A small underwater vehicle has a round pressure hull for 100 m depth. One flange closes each end of its tube and carries a dome or a flat cap; the same part must serve both. 200 a year, fresh and sea water.

- Tube: 115 mm outside, seat bored 105 H8, 22 mm long, with a 2.5 mm lead-in.
- Dome or cap: 118 mm across, flat, sealed on the flange's outer face. Six M3 screws on a 109 mm circle, the first at 96°, reach 5 mm in. The cap's spigot, 85.9 mm, enters the bore by 4 mm.
- Equipment inside: four M3 screws on a 93 mm circle, the first at 45°. Angles run anticlockwise seen from inside the hull.
- Water presses the flange onto the tube with 8.7 kN: 1 MPa over the 105 mm seat, as it also gets behind the collar. At the stern a tether can pull across it with 622 N.
- It must come off with a flat blade, without harm to the seals.

The flange must seal twice, against the tube and against whatever is bolted on, and also guide itself in the seat. I turn it from thick 6061 tube, which wastes less than bar, and anodise it.

The spigot is 104.92 mm across and 20 mm long, so it ends inside the 22 mm seat. Two grooves, 100 mm across at the bottom, take 3 mm O-rings and squeeze them by about a sixth. The first starts 6 mm from the collar. Past the lead-in that leaves 3.5 mm of plain land to guide the flange. A face groove 1.5 mm deep takes a 2 mm ring inside the screw circle.

With an 86 mm bore the wall is 7 mm behind the grooves, which leaves 2 mm on each side of the inner M3 threads. The collar is 7 mm thick and tapped through; its holes open outside the radial seals. Two notches, 2 mm deep, lie midway between screws and let a blade in behind the collar.

The model, in OpenSCAD:

```openscad
// Seal flange. z runs from the outer face into the tube.

$fn = 192;
eps = 0.01;

PITCH = 0.5;  // M3
EDGE = 0.5;  // lead-in on turned pieces
SEAT_D = 105;
FLANGE_D = 118;
FLANGE_BORE = 86;
COLLAR_T = 7;
FLANGE_L = 27;
SPIGOT_D = SEAT_D - 0.08;  // f7 after anodising: seal gap and guide, which passes the moment of a slanted pull into the tube
GROOVE_D = 100;  // O-rings 99.5 x 3, greased and squeezed 16 %; the land before them guides the flange in its seat
GROOVE_W = 4;
GROOVES = [13, 19];
PRY_W = 10;  // two notches in each collar, where a blade levers the tube off
PRY_DEPTH = 2;
PRY_AT = 126;
FACE_GROOVE = [97, 102.4, 1.5];  // inside, outside, depth: O-ring 97 x 2
BOLT_PCD = 109;
BOLT_CLOCK = 6;
INNER_PCD = 93;

module circle_of(pcd, count, first = 0) {
    for (k = [0 : count - 1])
        rotate([0, 0, first + 360 / count * k])
            translate([pcd / 2, 0, 0])
                children();
}

// A turned piece from (diameter, z) points.
module turned(points) {
    rotate_extrude()
        polygon([for (p = points) [p[0] / 2, p[1]]]);
}

module ring(inside, outside, z0, z1) {
    turned([[inside, z0], [outside, z0], [outside, z1], [inside, z1]]);
}

module bore(d, z0, z1) {
    translate([0, 0, z0])
        cylinder(d = d, h = z1 - z0);
}

// A blind tapped hole below z = 0.
module tapped(m, pitch, thread, drilled) {
    bore(m, -thread, eps);
    bore(m - pitch, -drilled, eps);
}

difference() {
    turned([
        [FLANGE_BORE, EDGE],
        [FLANGE_BORE + 2 * EDGE, 0],
        [FLANGE_D - 2 * EDGE, 0],
        [FLANGE_D, EDGE],
        [FLANGE_D, COLLAR_T - EDGE],
        [FLANGE_D - 2 * EDGE, COLLAR_T],
        [SPIGOT_D, COLLAR_T],
        [SPIGOT_D, FLANGE_L - 2],
        [SPIGOT_D - 1.5, FLANGE_L],
        [FLANGE_BORE + 2 * EDGE, FLANGE_L],
        [FLANGE_BORE, FLANGE_L - EDGE]
    ]);

    for (z = GROOVES)
        ring(GROOVE_D, SEAT_D + 1, z, z + GROOVE_W);

    ring(FACE_GROOVE[0], FACE_GROOVE[1], -eps, FACE_GROOVE[2]);

    circle_of(BOLT_PCD, 6, 90 + BOLT_CLOCK)
        bore(3, -eps, COLLAR_T + eps);

    circle_of(FLANGE_D, 2, PRY_AT)
        bore(PRY_W, COLLAR_T - PRY_DEPTH, COLLAR_T + eps);

    translate([0, 0, FLANGE_L])
        circle_of(INNER_PCD, 4, 45)
            tapped(3, PITCH, 7, 9);
}
```
